This pin joins the two halves of a drone arm's folding joint. It crosses a fork 24 mm wide over its cheeks, with reamed 6 mm holes, and between the cheeks a 12 mm wide tongue turns on it in a bronze bush; at full rotor thrust the tongue pulls on it with 4.0 kN. It must not work loose under vibration, must come out with ordinary hand tools when an arm is changed, and meets water and crop chemicals. The yearly need is 3,000.

Two shear planes share the 4.0 kN, so a 6 mm shank sees about 72 MPa. Bending is much harder on it: each cheek carries 2.0 kN, 6 mm from the middle of the tongue's nearer half, which makes 12 N m and about 570 MPa. Soft 420 stainless yields at about 350 MPa and would bend; at 35 HRC it yields at some 850 MPa and holds, with a factor of about 1.5. Wear in the bush and rust are the other difficulties. I turn the pin from 420 stainless, harden and temper it to 35 HRC, and grind the shank to 5.97 mm, which slides into the reamed holes.

A 10 mm head stops it at one cheek and has a screwdriver slot to hold it by. The other end is threaded M5, a step smaller than the shank, so the thread passes the bush without touching it.

The shank ends 1 mm inside the far cheek. A washer and lock nut therefore bear on the fork and not on the pin's shoulder, which takes up the end play. The pin is 33 mm long under the head, enough to come right through the nut's locking ring.

The model, in CadQuery:

```python
"""Fold pin. Hardened and tempered to 35 HRC; its shank is ground."""

import cadquery as cq

LEAD_IN = 0.4
FORK_W = 24
PIN_D = 6
PIN_L = 33
PIN_HEAD_D = 10
PIN_HEAD_H = 3
PIN_SLOT = 1.5
PIN_THREAD = 5


def turn(profile):
    """Revolves corners (diameter, z) about Z."""
    return (
        cq.Workplane("XZ")
        .polyline([(d / 2, z) for d, z in profile])
        .close()
        .revolve(360, (0, 0, 0), (0, 1, 0))
    )


def pin_profile():
    shoulder, tip = -FORK_W + 1, -PIN_L
    return [
        (0, tip),
        (PIN_THREAD - 1.2, tip),
        (PIN_THREAD, tip + 0.6),
        (PIN_THREAD, shoulder),
        (PIN_D - 0.6, shoulder),
        (PIN_D - 0.03, shoulder + LEAD_IN),
        (PIN_D - 0.03, 0),
        (PIN_HEAD_D, 0),
        (PIN_HEAD_D, PIN_HEAD_H - LEAD_IN),
        (PIN_HEAD_D - 2 * LEAD_IN, PIN_HEAD_H),
        (0, PIN_HEAD_H),
    ]


slot = (
    cq.Workplane("XY", origin=(0, 0, PIN_HEAD_H - PIN_SLOT))
    .box(2 * PIN_HEAD_D, PIN_SLOT, PIN_SLOT, centered=(True, True, False))
)
pin = turn(pin_profile()).cut(slot)

result = pin
```
